Please design the cross posts for a small camera cradle. Two plastic side plates, each 1.5 mm thick, stand parallel with their inner faces 15.8 mm apart, and two posts hold them there.

Measured from a post's axis: the plates have 2.2 mm holes on it, and an M2 x 5 button head screw enters from outside at each end. A video transmitter fills the space beside the posts. Its nearest edge is 2.3 mm from one post's axis and 2.6 mm from the other's, and it must not be touched.

In a crash the cradle sees about 11 N sideways to the posts. Screws carry a locking patch and are refitted in repairs, so the threads must last. Both posts should be the same: 6,000 a year.

With threads that are used again and again, metal is the safe choice: 6061-T6, turned from round bar and cut to 15.8.

The diameter is squeezed from both sides. The transmitter's edge at 2.3 allows less than 4.6, and the 2.2 holes in the plates need a face round them to seat on. At 3.6 the post stays 0.5 clear of the nearer edge. With a 0.2 chamfer, a ring 0.5 wide still bears on the plate.

Each screw reaches 5 - 1.5 = 3.5 into the post, which is 1.75 diameters of thread. The threads are 5.0 deep, so a screw can't bottom before it clamps. A 1.6 tapping hole goes right through: one drilling serves both ends, chips fall out, and a little weight goes too.

The 11 N is slight for this section. Both ends are alike, so the post fits either way round.

The part in FreeCAD (millimetres):

```python
"""Spacer."""

import FreeCAD as App
import Part
from FreeCAD import Vector

M2 = 2
M2_PILOT = 1.6
STANDOFF_D = 3.6
FRAME_IN = 12.4
DAMPER = dict(d=5.5, ball=3, neck_d=3, neck=1.5, head=1, bore=1)
CHEEK_T = 1.5
VTX_X = FRAME_IN - DAMPER["ball"] - CHEEK_T
TAP_DEPTH = 4.6
length = 2 * VTX_X

part = Part.makeCylinder(STANDOFF_D / 2, length)
part = part.makeChamfer(0.2, [e for e in part.Edges if isinstance(e.Curve, Part.Circle)])

depth = min(TAP_DEPTH + 0.4, length / 2 - 0.2)
for z in (0, length - depth):
    part = part.cut(Part.makeCylinder(M2 / 2, depth, Vector(0, 0, z)))
part = part.cut(Part.makeCylinder(M2_PILOT / 2, length + 2, Vector(0, 0, -1)))

result = part
Part.show(result)
```
